This piece ends a survey drone's body, carries two tail panels and comes off for transport. Its origin is the centre of a round socket in the body's end face, with y aft. The socket has a 44.3 mm bore and is 76 mm deep; a 16 x 8 mm cable connector waits at its bottom, and an M4 hand knob enters from the right, 48 mm ahead of the face. The body there is about 68 mm wide and 58 mm high. The panels rise 35° to each side from a line 6 mm below the origin, and start 45 mm out along the slope with a 193 mm chord. Each slides onto a 10 mm rod at y = 84 and a 4 mm pin at y = 138, with a 16 x 8 mm connector at y = 110. Air loads reach 32 N a panel, 165 mm beyond its root. Rain must drain. Build 120 a year.

Three hollow branches meet here at an angle, with seats for rods, plugs and a threaded insert. Sintered PA12 makes this in one piece; a moulded part would need a costly split tool.

A 44 mm spigot with a 1.5 mm wall fills the socket's depth and carries the bending, so one M4 knob is left to stop it sliding out and turning. Its insert sits in a boss inside the spigot. The front wall holds the cable plug, which mates as the spigot goes home.

The outer walls are 1.1 mm. Round each rod the wall is about 1.5 mm, and the seat is 36 mm long. A panel's moment about the seat's middle is 32 x 0.183 = 5.9 N m, which presses the seat with about 6 x 5,900 / (10 x 36²) = 2.7 MPa, low for this nylon.

A 9 mm hole at the rear tip lets out air, and water once the nose is raised; standing level, it alone would leave water in the bottom, up to about 18 mm deep just behind the joint. So rain drains through a 5 mm hole straight down through the belly at y = 6, its lowest place.

The part in CadQuery (millimetres):

```python
"""Tail cone. Plugs into the body with its spigot and carries both tail panels.

x points left, y aft and z up; the brief's origin, the socket's centre in the body's end face, is at (0, 782, 239) here."""

import math
import cadquery as cq

BOND, PLAY = 0.1, 0.3  # bond line and play of ground tubes; play in cut slots and printed seats
BODY_ROWS = [(-455, 33, 208, 274, 241, 2, 2), (-410, 52, 197, 297, 243, 2.1, 2.2), (-340, 73, 187, 323, 246, 2.2, 2.5), (-260, 88, 181, 346, 250, 2.3, 2.8),
             (-170, 97, 177, 362, 254, 2.45, 3), (-60, 101, 174, 373, 258, 2.7, 3), (60, 101, 173, 374, 260, 2.8, 3), (200, 95, 175, 360, 259, 2.6, 3),
             (350, 82, 181, 335, 255, 2.3, 2.8), (500, 66, 190, 310, 249, 2.1, 2.5), (650, 48, 200, 286, 243, 2, 2.2), (800, 32, 211, 265, 238, 2, 2),
             (920, 19, 220, 251, 235, 2, 2), (1003, 9, 226, 242, 234, 2, 2)]
TAIL_JOINT_Y = 782
TAIL_END_Y = 1003
SEAM_DRAFT = 0.035  # the halves meet at a slight crease
TAIL_FOIL = (0.11, 0)
SKIN, SKIN_SEAM = 0.7, 0.05
LAND = SKIN + SKIN_SEAM  # half the thickness of the leading and trailing edges
SMALL_PLUG = (16, 8)
TAIL = cq.Location((0, 984, 233), (0, 1, 0), -35)
TAIL_CENTRE_CHORD = 203
TAIL_TAPER = 0.23
TAIL_ROOT = 45
TAIL_ROD = (10, 8, 9, 125)
TAIL_ROD_Y = -118
TAIL_PIN = (4, 0, 27, 63)
TAIL_PIN_Y = -64
TAIL_PLUG_Y = -92
SPIGOT_D, SPIGOT_Y, SPIGOT_Z, TAIL_KNOB = 44, 706, 239, (734, 180)


def cos(angle):
    return math.cos(math.radians(angle))


def sin(angle):
    return math.sin(math.radians(angle))


def between(rows, x):
    """The row at x, on smooth curves through the given rows."""
    k = max([0] + [i for i in range(len(rows) - 1) if rows[i][0] <= x])

    def slopes(i):
        a, b, c = rows[max(i - 1, 0)], rows[i], rows[min(i + 1, len(rows) - 1)]
        if a is b or b is c:
            return [(q - p) / (c[0] - a[0]) for p, q in zip(a, c)]
        u, v = b[0] - a[0], c[0] - b[0]
        return [((q - p) / u * v + (r - q) / v * u) / (u + v) for p, q, r in zip(a, b, c)]

    h = rows[k + 1][0] - rows[k][0]
    t = (x - rows[k][0]) / h
    return [(1 + 2 * t) * (1 - t) ** 2 * a + t * (1 - t) ** 2 * h * p + t * t * (3 - 2 * t) * b + t * t * (t - 1) * h * q
            for a, b, p, q in zip(rows[k], rows[k + 1], slopes(k), slopes(k + 1))][1:]


def curve(points, ends=None):
    return cq.Edge.makeSpline(points, ends, parameters=list(range(len(points))), scale=False)


def hull(y, angle):
    """A point of the body's outside."""
    half, belly, top, middle, above, below = between(BODY_ROWS, y)
    n, rise = (above, top - middle) if sin(angle) > 0 else (below, middle - belly)
    full = (abs(cos(angle)) ** n + abs(sin(angle)) ** n) ** (-1 / n)
    across = cos(angle) * full
    return cq.Vector(half * across, y, middle + rise * sin(angle) * full * (1 - SEAM_DRAFT * abs(across)))


def hull_normal(y, angle):
    return (hull(y + 1, angle) - hull(y - 1, angle)).cross(hull(y, angle + 0.1) - hull(y, angle - 0.1)).normalized()


def hull_line(y, inset=0):
    """The left half of the body's section from belly to top, so far under the outside."""
    points = []
    for angle in (-90 + 11.25 * k for k in range(17)):
        n = hull_normal(y, angle)
        p = hull(y, angle) - cq.Vector(n.x, 0, n.z) * (inset / (1 - n.y ** 2))
        points.append(cq.Vector(0 if abs(angle) == 90 else p.x, y, p.z))
    half, belly, top, middle, *_ = between(BODY_ROWS, y)
    return curve(points, [cq.Vector(1, 0, SEAM_DRAFT * (middle - belly) / half) * points[1].x,
                          cq.Vector(-1, 0, SEAM_DRAFT * (top - middle) / half) * points[-2].x])


def hull_section(y, inset=0):
    left = hull_line(y, inset)
    return cq.Wire.assembleEdges([left, left.mirror("YZ")])


def stations(first, last, step=25):
    count = max(round((last - first) / step), 3)
    return [first + (last - first) * k / count for k in range(count + 1)]


def hull_solid(first, last, inset=0):
    return cq.Solid.makeLoft([hull_section(y, inset) for y in stations(first, last)])


def foil_point(foil, chord, s, side, inset=0):
    """(y, z) at the share s of the chord, on the upper (1) or lower (-1) side, so far under the outside."""
    def outside(s):
        half = 5 * foil[0] * (0.2969 * math.sqrt(s) - 0.126 * s - 0.3516 * s ** 2 + 0.2843 * s ** 3 - 0.1036 * s ** 4)
        return s * chord, chord * (4 * foil[1] * s * (1 - s) + side * half) + side * LAND

    (y, z), (y2, z2) = outside(s), outside(s + 1e-7)
    step = math.hypot(y2 - y, z2 - z)
    return (y if s == 1 else y + side * inset * (z2 - z) / step), z - side * inset * (y2 - y) / step


def foil_line(foil, chord, side, inset=0, last=1):
    return [foil_point(foil, chord, last * (1 - cos(90 * k / 14)) if k < 14 else last, side, inset) for k in range(15)]


def tail_chord(x):
    return TAIL_CENTRE_CHORD - TAIL_TAPER * x


def tail_section(x, inset=0, last=1):
    """A section with its trailing edge at y = 0, cut off at the share last of its chord."""
    chord = tail_chord(x)
    upper, lower = (curve([cq.Vector(x, y - chord, z) for y, z in foil_line(TAIL_FOIL, chord, side, inset, last)])
                    for side in (1, -1))
    nose = cq.Edge.makeLine(upper.startPoint(), lower.startPoint())
    end = cq.Edge.makeLine(lower.endPoint(), upper.endPoint())
    return cq.Wire.assembleEdges([nose, lower, end, upper])


def tail_solid(first, last, inset=0):
    return cq.Solid.makeLoft([tail_section(x, inset, 0.88 if inset else 1) for x in (first, last)], True)


def rod(d, start, end):
    axis = cq.Vector(*end) - cq.Vector(*start)
    return cq.Solid.makeCylinder(d / 2, axis.Length, cq.Vector(*start), axis)


INSERT = {3: (4, 4), 4: (5, 6)}  # heat-set inserts: outside diameter and length


def plug_hole(place, size, start, end):
    """The seat of a connector, along the normal of its place. Connectors are bonded in while mated, which lines them up."""
    width, height = size
    return cq.Workplane(place).workplane(offset=start).rect(width + PLAY, height + PLAY).extrude(end - start)


def spanwise(x, y, z=0):
    """A place in a wing's or tail panel's frame, with z outboard and x along the chord."""
    return cq.Plane(origin=(x, y, z), xDir=(0, 1, 0), normal=(1, 0, 0))


def tail_tubes():
    return (TAIL_ROD, TAIL_ROD_Y), (TAIL_PIN, TAIL_PIN_Y)


def lengthwise(y, z):
    """A place on the centre line, with z aft and x to the left."""
    return cq.Plane(origin=(0, y, z), xDir=(1, 0, 0), normal=(0, 1, 0))


def pair(shape):
    """A piece in the left tail panel's frame, put in place on both sides."""
    left = shape.moved(TAIL)
    return cq.Workplane("XY").newObject([left, left.mirror("YZ")])


hollow = (
    cq.Workplane(obj=hull_solid(TAIL_JOINT_Y + 2.5, TAIL_END_Y - 12, 1.1))
    .union(pair(tail_solid(14, TAIL_ROOT - 2, 1.1)))
    .cut(pair(rod(TAIL_ROD[0] + 3, (-3, TAIL_ROD_Y, 0), (TAIL_ROOT, TAIL_ROD_Y, 0))))
    .cut(pair(rod(TAIL_PIN[0] + 3, (TAIL_PIN[2], TAIL_PIN_Y, 0), (TAIL_ROOT, TAIL_PIN_Y, 0))))
)

spigot = (
    cq.Workplane(obj=rod(SPIGOT_D, (0, SPIGOT_Y, SPIGOT_Z), (0, TAIL_JOINT_Y + 1, SPIGOT_Z)))
    .faces("<Y").edges().chamfer(1)
)

cone = (
    cq.Workplane(obj=hull_solid(TAIL_JOINT_Y + BOND, TAIL_END_Y))
    .union(pair(tail_solid(10, TAIL_ROOT)))
    .union(spigot)
    .cut(hollow)
    .cut(rod(SPIGOT_D - 3, (0, SPIGOT_Y + 2.5, SPIGOT_Z), (0, TAIL_JOINT_Y + 4, SPIGOT_Z)))
    .union(rod(11, (2 - SPIGOT_D / 2 - 1, TAIL_KNOB[0], SPIGOT_Z), (8 - SPIGOT_D / 2, TAIL_KNOB[0], SPIGOT_Z)))
    .cut(rod(INSERT[4][0], (-SPIGOT_D, TAIL_KNOB[0], SPIGOT_Z), (0, TAIL_KNOB[0], SPIGOT_Z)))
    .cut(plug_hole(lengthwise(SPIGOT_Y, SPIGOT_Z), SMALL_PLUG, -1, 4))
)
for tube, y in tail_tubes():
    cone = cone.cut(pair(rod(tube[0] + BOND, (tube[2] - 0.2, y, 0), (TAIL_ROOT + 1, y, 0))))
cone = (
    cone.cut(pair(plug_hole(spanwise(TAIL_ROOT, TAIL_PLUG_Y), SMALL_PLUG, -4, 1).val()))
    .cut(rod(9, (0, TAIL_END_Y - 15, 234), (0, TAIL_END_Y + 1, 234)))  # drain and air outlet
    .cut(rod(5, (0, TAIL_JOINT_Y + 6, SPIGOT_Z - 40), (0, TAIL_JOINT_Y + 6, SPIGOT_Z - 20)))  # belly drain, for standing level
)

result = cone
```
